Job: keep the inner rings of two ball bearings apart in a drone's motor, so that an end screw can clamp them on the shaft.

- The outer rings rest on either side of a fixed land, 10 mm long with a 19 mm bore. The part lies inside that land and turns with the shaft.
- Inner rings: 10 mm bore, 13.8 mm outside.
- Shaft: 10 mm, with a 0.4 mm chamfer on its nose. It is pushed in last, through both bearings, when the part can no longer be seen or reached.
- Up to 3,300 rpm under load.
- 800 a year.

Length matters most. The part is faced to 10 mm, the same as the land. If it were shorter, the end screw would pull the inner rings together and load the balls.

A plain sleeve would do the clamping, but before the shaft arrives it could drop 3 mm to the side in the 19 mm land and block the shaft. So a collar of 18.5 mm, 1 mm thick, keeps it within 0.25 mm of the middle, where the chamfered nose finds the bore.

The bore is 10.2 mm, so the shaft then centres the part and the collar runs clear of the land. The 13 mm body stays within the inner rings' faces. It is turned from aluminium bar.

The part in CadQuery (millimetres):

```python
"""Bearing spacer."""

import cadquery as cq

CARRIER_H = 25
LAND_D = 19
SHAFT_D = 10
BEARING_W = 6
BEARING_Z = 3

LAND = (BEARING_Z + BEARING_W, CARRIER_H - BEARING_W)
SPACER_LENGTH, SPACER_BORE, SPACER_D, COLLAR_D = LAND[1] - LAND[0], SHAFT_D + 0.2, 13, LAND_D - 0.5

result = (
    cq.Workplane("XY")
    .circle(SPACER_D / 2)
    .extrude(SPACER_LENGTH)
    .union(cq.Workplane("XY", origin=(0, 0, SPACER_LENGTH - 2)).circle(COLLAR_D / 2).extrude(1))
    .cut(cq.Workplane("XY").circle(SPACER_BORE / 2).extrude(SPACER_LENGTH))
)
```
